Behind a 230 V inlet in a serving robot's ABS drum, the live tabs must be boxed off from spray and slops. From the inlet's centre on the drum's outside (radius 262.5 mm, wall 5 mm): the inlet's flat flange has M3 × 16 countersunk screws 20 mm to each side, where the drum has 7.5 mm holes; its body is 16 mm deep in a 28 × 20 mm window, and push-on receptacles reach 38 mm deep. An M16 and an M12 cable gland, with locknuts 22 and 17 mm across flats, lead upward, behind a meter that reaches 21 mm deep and begins 28 mm above centre. There is room 60 mm wide, 71 mm deep and down to 16 mm below centre; unplugging pulls with 50 N, and 120 are needed a year.

It holds mains parts, so the material is flame-retardant ABS, printed and cemented to the drum. At 120 a year a mould would not pay.

- The box is 52 × 38 × 66 mm with 3 mm walls, and leaves 47 mm behind the inlet's body for the receptacles and the bend of the leads. Its front follows the drum's inside.
- Two 6.4 mm bosses pass through the drum and give the flange a flat seat on the curved wall. M3 inserts are set from behind, 13 mm deep, so the screw's pull seats them harder.
- Both glands stand in the roof, 50 mm deep and clear of the meter. Each locknut lies beside a side wall, which keeps it from turning: the M16 nut 1 mm away, the M12 nut 0.5 mm. At 1 mm the M12 nut's corners would overlap the wall by only 0.3 mm, and the play in its hole can take 0.25 mm of that, so it could slip round. Its gland therefore stands 14 mm off centre, where they overlap by 0.8 mm.
- A 5 mm hole in the floor near the back lets water out.
- The flat flange stands 0.4 mm off the curved drum at the window's sides, and through that gap slops that run down the drum would reach the tabs. So it is bedded in neutral-cure silicone all round the window when it is screwed on. To change the inlet, the bed is cut and laid anew.
- Unplugging pulls the box against the drum's inside, so the 50 N presses on the cement and does not peel it.

The part in OpenSCAD (millimetres):

```openscad
// Inlet frame. A drained box behind the drum that keeps spray and slops off the mains tabs; the leads leave through glands, whose nuts its side walls hold.
// Its two bosses pass through the wall and give the inlet's flange a flat seat; silicone seals the flange to the drum all round the window.

$fn = 96;
eps = 0.01;

DRUM_R = 262.5;
WHITE_WALL = 5;
GLUE = 0.1;
INLET_CUT = [28, 20];
INLET_SCREW = 20;
INLET_BOSS = 6.4;
INLET_INSERT = 13;
SMALL_INSERT = [4, 4];  // diameter, depth
INLET_BOX = [52, 38, 66];
INLET_ROOF = 23;  // the roof: over the inlet's middle
INLET_WALL = 3;
INLET_DRAIN = 5;
GLANDS = [[16, 11], [12, -14]];  // thread, x: so near the side walls that the locknuts' corners catch on them
GLAND_Z = -50;
CLEAR_3 = 3.4;
DRUM_IN = DRUM_R - WHITE_WALL;

width = INLET_BOX[0];
height = INLET_BOX[1];
depth = INLET_BOX[2];
ceiling = INLET_ROOF - INLET_WALL;

module rounded_rectangle(x, y, r) {
    offset(r = r) square([x - 2 * r, y - 2 * r], center = true);
}

// The room in the drum, less a film of cement
module inside_drum() {
    translate([0, 0, -DRUM_R])
        rotate([90, 0, 0])
            cylinder(r = DRUM_IN - GLUE, h = 4 * height, center = true, $fn = 720);
}

module body() {
    intersection() {
        translate([0, INLET_ROOF - height / 2, -depth])
            linear_extrude(depth) rounded_rectangle(width, height, 4);
        inside_drum();
    }
}

module cavity() {
    cut = INLET_CUT[0] + 1;
    low = height - 2 * INLET_WALL;
    side = ceiling - 2 * INLET_WALL;
    translate([0, 0, INLET_WALL - depth])
        linear_extrude(depth - INLET_WALL + eps) {
            translate([-cut / 2, ceiling - low]) square([cut, low]);
            translate([-width / 2 + INLET_WALL, ceiling - side]) square([width - 2 * INLET_WALL, side]);
        }
}

// Screw hole, insert and its lead-in; the inserts are set from behind
module insert_bore() {
    rotate_extrude()
        polygon([
            [0, -depth - eps],
            [3, -depth - eps],
            [3, -INLET_INSERT - 1],
            [SMALL_INSERT[0] / 2, -INLET_INSERT],
            [SMALL_INSERT[0] / 2, -INLET_INSERT + SMALL_INSERT[1]],
            [CLEAR_3 / 2, -INLET_INSERT + SMALL_INSERT[1]],
            [CLEAR_3 / 2, eps],
            [0, eps]
        ]);
}

// A hole through a wall whose low side is at y
module wall_hole(x, y, z, r) {
    translate([x, y - eps, z])
        rotate([-90, 0, 0])
            cylinder(r = r, h = INLET_WALL + 2 * eps);
}

difference() {
    union() {
        body();
        for (x = [-INLET_SCREW, INLET_SCREW])
            translate([x, 0, -INLET_INSERT]) cylinder(d = INLET_BOSS, h = INLET_INSERT);
    }
    cavity();
    for (x = [-INLET_SCREW, INLET_SCREW])
        translate([x, 0, 0]) insert_bore();
    for (gland = GLANDS)
        wall_hole(gland[1], ceiling, GLAND_Z, gland[0] / 2 + 0.25);
    wall_hole(0, INLET_ROOF - height, 2 * INLET_DRAIN - depth, INLET_DRAIN / 2);
}
```
